The disc of a DN100 butterfly valve is driven from above and needs a pivot below. Heights are given below the pipe axis.

- Disc: 16 mm blind bore, open at 49.25 mm and ending at 19.6 mm.
- Body: PTFE-lined bush, 16 mm bore, from 59 to 74 mm.
- Rubber seat between them: a 15 mm hole that must grip and seal.
- A screw plug closes the body from below. Its inner face lies at 87.5 mm.
- Load: half the thrust on the shut disc at 16 bar, 6,650 N across the axis. No driving torque.
- Motion: a quarter turn, with the disc or standing still.
- Wetted by water and glycol, -10 to 105 °C.
- To change the seat, a fitter must draw this part out downwards once the plug is off.
- 3,000 a year are needed.

Bending decides this pin. The bush's middle lies 17.25 mm from the disc's hub, so 6,650 N × 17.25 mm / 398 mm³ gives 288 MPa. Stainless 420, quenched and tempered to 30 HRC, yields near 750 MPa and resists the water.

It is turned from bar, then ground to 15.95 mm, which leaves 0.05 mm of play in the bush and a smooth surface for the PTFE and the rubber. The bush sees 6,650 / (16 × 15) = 28 MPa.

The pin is 67 mm long. It reaches 29 mm into the disc, passes right through the bush and stops 0.5 mm short of the plug, with 0.4 mm free at the top. So it cannot jam lengthwise or work its way out of the disc.

Both ends have 0.5 mm chamfers. Nothing can grip a smooth pin deep in the body, so its lower end has an M6 thread, 13.5 mm deep, for a puller screw.

The model, in CadQuery:

```python
"""Lower stem."""

from math import radians, tan
import cadquery as cq

STEM_D = 16
LOWER_STEM_Z = (-87, -20)
PLAY = 0.05
TAP_DEPTH = 13.5
TAP_DRILL_DEPTH = 16


def tapped(z):
    """A tapped hole upwards from z, with the point of a 140 degree drill."""
    point = 5 / 2 * tan(radians(20))
    return (
        cq.Workplane("XZ", origin=(0, 0, z))
        .polyline([
            (0, 0),
            (6 / 2, 0),
            (6 / 2, TAP_DEPTH),
            (5 / 2, TAP_DEPTH),
            (5 / 2, TAP_DRILL_DEPTH),
            (0, TAP_DRILL_DEPTH + point),
        ])
        .close()
        .revolve(360, (0, 0, 0), (0, 1, 0))
    )


stem = (
    cq.Workplane("XY", origin=(0, 0, LOWER_STEM_Z[0]))
    .circle((STEM_D - PLAY) / 2)
    .extrude(LOWER_STEM_Z[1] - LOWER_STEM_Z[0])
    .faces("<Z or >Z")
    .edges()
    .chamfer(0.5)
    .cut(tapped(LOWER_STEM_Z[0]))  # for a puller screw
)

result = stem
```
